Background: a fine tuner hangs under a violin tailpiece on a threaded post. This nut holds it there from above, and a teacher should be able to undo it by hand.

Requirements:
1. The nut bears on a flat 6 mm across, round the 4.5 mm end of a keyhole, whose 1.5 mm slot cuts through the flat on one side. Heights count from this flat; the arched wood round it stands up to about 0.7 mm higher.
2. The post's thread is M3.5 x 0.35, from 1.6 mm below the flat to 2.8 mm above. Lower down, from 2.7 mm below, the post thickens to 4.3 mm.
3. The post's thin upper part must be kept central in the hole.
4. An adjusting screw runs down inside the post. Its 6.8 mm head must land on the nut, never on the post.
5. Neighbouring nuts allow 7.5 mm across.
6. It is handled with sweaty fingers.
7. 80,000 a year.

Tightening by hand calls for a knurl, and the quantity calls for bar work. The nut is turned, tapped and parted from C360 brass rod that comes already knurled, then gold plated against sweat.

The knurled part is 6.5 mm across with 28 straight teeth, which is wider than the 6 mm flat. So a plain collar, 5.7 mm across and 1.1 mm high, goes down on to the flat and carries the clamping force.

Below the collar a 4.3 mm sleeve reaches 1 mm into the hole. It centres the post's upper end with 0.2 mm of play and stays 1.7 mm above the post's thicker part. It also adds thread, since the tapping runs through all 4 mm.

The nut stands 3 mm above the flat, 0.2 mm higher than the post, so the screw's head lands on the nut. The knurl's rims are chamfered by 0.2 mm.

CAD program (CadQuery, mm):

```python
"""Clamp nut."""

import math

import cadquery as cq

POST_D = 4.3
POST_THREAD = 3.5
NUT_D, NUT_H, COLLAR_D, COLLAR_H = 6.5, 3, 5.7, 1.1
SLEEVE_H = 1  # the nut reaches into the keyhole and centres the post
KNURL_TEETH, KNURL_DEPTH, BREAK = 28, 0.25, 0.2


def knurl(d):
    """Corners of a straight knurl, with a flat on each tooth."""
    tooth = ((0, d / 2 - KNURL_DEPTH), (0.33, d / 2), (0.67, d / 2))
    pitch = 2 * math.pi / KNURL_TEETH
    return [
        (r * math.cos((k + part) * pitch), r * math.sin((k + part) * pitch))
        for k in range(KNURL_TEETH)
        for part, r in tooth
    ]


grip = cq.Workplane("XY").polyline(knurl(NUT_D)).close().extrude(NUT_H)
collar = cq.Workplane("XY").circle(COLLAR_D / 2).extrude(COLLAR_H)
sleeve = cq.Workplane("XY").circle(POST_D / 2).extrude(-SLEEVE_H)

nut = (
    cq.Workplane("XY", origin=(0, 0, COLLAR_H))
    .circle(NUT_D / 2)
    .extrude(NUT_H - COLLAR_H)
    .edges("%CIRCLE")
    .chamfer(BREAK)
    .intersect(grip)
    .union(collar)
    .union(sleeve)
    .faces(">Z")
    .workplane(origin=(0, 0, NUT_H))
    .hole(POST_THREAD)
)

result = nut
```
